- Raises and lowers a mower's cutting unit by 30 mm when the owner turns a knob. It must stay where it is set, under vibration.
- Datum: the top of a fixed nylon boss with a 12.2 mm bore. The boss is 8.7 mm deep; the screw hangs in it and mustn't rise or drop.
- On the boss lie a 0.5 mm shim and a wave washer, 0.9 high when pressed, which brakes the rotation.
- Below, a steel nut 10.8 mm high travels with the cutting unit. Its lower face runs between 54 and 24 mm under the datum. At the top of travel the unit's roof comes to 10 mm under the datum, and its motor to 61 mm. Below the nut the unit leaves a 16 mm bore. Both ends need a firm stop.
- Above, the knob slides on from the top after assembly and grips from 20 to 32 mm over the datum, in an 8.2 mm bore with a flat that leaves 6.2.
- Load: about 20 N hanging, plus knocks from below.
- Damp air; 8,000 a year.

The thread decides how pleasant this is to use. M8 would need 24 turns for 30 mm; M12 with its 1.75 mm pitch needs 17. Its lead angle is still only about 3 degrees, so the hanging weight can't turn it back.

An 18 mm collar rests on the wave washer and carries the load. Directly under the boss a groove takes a 10 mm retaining clip. The clip keeps the screw from rising, and the cutting unit's roof stops against it. At the bottom, 54 mm under the datum, the end is tapped M5, so that a screw and a large washer stop the nut. A 15 mm washer, a spring washer and a pan head take 5.9 mm of the 7 mm over the motor.

Above the collar the shaft is 8 mm with a flat that leaves 6. The flat starts 18 mm over the datum, and a chamfered tip lets the knob find its way on blind.

All of it is round except the flat, so it is turned from bar and then milled once. Stainless 303 cuts freely and needs no plating, which would tighten the thread.

CAD program (FreeCAD, mm):

```python
"""Height screw. z runs up from the ground; the datum, the boss's top, is at z = 211."""

import FreeCAD as App
import Part
from FreeCAD import Vector

CUT_TRAVEL = 15
SPINDLE_D = 8
CUP_Z = 186
NUT_Z = 172
LEAD_D = 12
DRUM_BOSS_Z = 211
SHIM_T, WAVE_H = 0.5, 0.9  # the wave washer stands 1.9 high when free
LEAD_END_Z, LEAD_CLIP_Z, LEAD_COLLAR_Z = NUT_Z - CUT_TRAVEL, CUP_Z + CUT_TRAVEL, DRUM_BOSS_Z + SHIM_T + WAVE_H
LEAD_TOP_Z, LEAD_FLAT_Z, LEAD_FLAT = 243, 229, 6


def block(x0, x1, y0, y1, z0, z1):
    return Part.makeBox(x1 - x0, y1 - y0, z1 - z0, Vector(x0, y0, z0))


def turned(profile):
    """A profile of (radius, z) revolved about an upright axis."""
    points = [Vector(r, 0, z) for r, z in profile]
    face = Part.Face(Part.makePolygon(points + points[:1]))
    return face.revolve(Vector(0, 0, 0), Vector(0, 0, 1), 360)


r, collar = LEAD_D / 2, LEAD_COLLAR_Z
screw = turned([
    (2.5, LEAD_END_Z + 0.5), (3, LEAD_END_Z), (r - 1, LEAD_END_Z), (r, LEAD_END_Z + 1),
    (r, LEAD_CLIP_Z), (5, LEAD_CLIP_Z), (5, LEAD_CLIP_Z + 1.3), (r, LEAD_CLIP_Z + 1.3),
    (r, collar), (9, collar), (9, collar + 3), (SPINDLE_D / 2, collar + 3),
    (SPINDLE_D / 2, LEAD_TOP_Z - 0.5), (SPINDLE_D / 2 - 0.5, LEAD_TOP_Z), (0, LEAD_TOP_Z),
    (0, LEAD_END_Z + 17.2), (2.1, LEAD_END_Z + 16), (2.1, LEAD_END_Z + 12), (2.5, LEAD_END_Z + 12),
])
screw = screw.cut(block(LEAD_FLAT - SPINDLE_D / 2, 9, -9, 9, LEAD_FLAT_Z, LEAD_TOP_Z))

result = screw
Part.show(result)
```
